The nylon links of a small robot's track are hinged by pins, 94 in each robot and 282,000 a year. A pin goes in from the track's outer edge. The link that must hold it has a 1.7 bore from that edge to 24.7 in, then 1.55 to its far side at 40.5. The next link's four fingers, bored 1.7, turn on it; the first begins 4.6 in. The track pulls with about 2 N. The pin mustn't creep out in use or stick out inboard, and a pupil with pliers must be able to fit it.

At 282,000 a year each pin has to come off a machine in a blow or two, so it is cold-headed from steel wire, with the shank left at wire size.

The shank is 1.5, free by 0.2 in the fingers and by only 0.05 in the 1.55 bore, which steadies its far end. It is held at the near end alone. There a knurled neck of 1.78 bites 0.04 a side into the 1.7 bore. The neck is 3 long and has run down to the shank at 3.4, so it never reaches the first finger at 4.6 and the hinge stays free.

A head of 2.4, 0.5 high, stops the pin at the right depth and gives pliers something to press. At 40 long it ends 0.5 inside the link's far side. The last millimetre tapers to 0.8, so the pin finds each finger's bore even when the links are a little out of line.

The model, in FreeCAD:

```python
"""Track pin. The point finds the bores, and the shank is free in the fingers. The neck is knurled, and its crests bite 0.04 into the outer knuckle; it is drawn plain"""

import FreeCAD as App
import Part
from FreeCAD import Vector

pin_d, pin_length, pin_neck_d, pin_neck_length = 1.5, 40, 1.78, 3
pin_point_d, pin_point_length = 0.8, 1
pin_head_d, pin_head_height = 2.4, 0.5


def half_section(*points):
    """The face that is revolved about z, from (radius, z) corners."""
    corners = [Vector(r, 0, z) for r, z in points]
    return Part.Face(Part.makePolygon(corners + corners[:1]))


pin_profile = [(0, -pin_length), (pin_point_d / 2, -pin_length), (pin_d / 2, pin_point_length - pin_length), (pin_d / 2, -pin_neck_length - 0.4), (pin_neck_d / 2, -pin_neck_length),
               (pin_neck_d / 2, 0), (pin_head_d / 2, 0), (pin_head_d / 2, pin_head_height - 0.2), (pin_head_d / 2 - 0.2, pin_head_height), (0, pin_head_height)]

pin = half_section(*pin_profile).revolve(Vector(0, 0, 0), Vector(0, 0, 1), 360)

result = pin
Part.show(result)
```
